- Stops a gripper's piston softly at the end of its stroke, and sets where the jaw stops.
- Datum: the cylinder cover's inner face. A round recess there, 14 mm across and 0.5 deep, takes the part. Inside 12 mm, the recess's floor is the end of the bush that guides the rod, and no glue may get into that bush.
- The stopping face must stand 1 mm out of the cover.
- A 9.95 mm rod slides through the middle.
- The piston's flat face covers everything from the rod to 16.2 mm across.
- Up to 89 N of steady thrust, after an arrival at 100 mm/s with about 0.2 kg, 60 times a minute.
- Air enters round the cover's edge and must be able to push the resting piston off again.
- Filtered compressed air with traces of oil, up to 50 °C.
- Needed: 8,000 a year.

Nitrile stands the oil in compressed air. At 90 Shore A it gives a little on impact but still holds the jaw's position. The ring is 1.5 mm thick: 0.5 mm glued into the recess and 1 mm proud. The glue goes only on the floor outside the bush, to keep it away from the rod.

Its outside is 13.9 mm, to drop into the recess, and its hole is 10.6 mm, to stay off the rod.

A plain ring could seal against the piston and keep air from the area inside it. Four grooves across the face, 1.5 mm wide and 0.5 mm deep, let the air through. About 54 mm² of face remains, so 89 N presses it with 1.7 MPa.

It is pressed in a mould that parts at the glued face. The grooves open along the pull, so they need no slides, and any flash ends up at the edges of the hidden side. It is trimmed off there: the recess leaves only 0.05 mm all round the ring, and flash in the hole would reach toward the rod.

The part in build123d (millimetres):

```python
"""Damper. Nitrile of 90 Shore A. The face that the piston meets lies at z = 0."""

from build123d import *

DAMPER_OD = 13.9
DAMPER_ID = 10.6
DAMPER_T = 1.5
VENTS, VENT_W, VENT_DEPTH = 4, 1.5, 0.5  # grooves in the damper's face let the air under a piston that lies on it
UP = (Align.CENTER, Align.CENTER, Align.MIN)

with BuildPart() as damper:
    Cylinder(DAMPER_OD / 2, DAMPER_T, align=UP)
    Hole(DAMPER_ID / 2)
    with PolarLocations(DAMPER_ID / 2, VENTS):
        Box(DAMPER_OD / 2, VENT_W, VENT_DEPTH, align=UP, mode=Mode.SUBTRACT)

result = damper.part
```
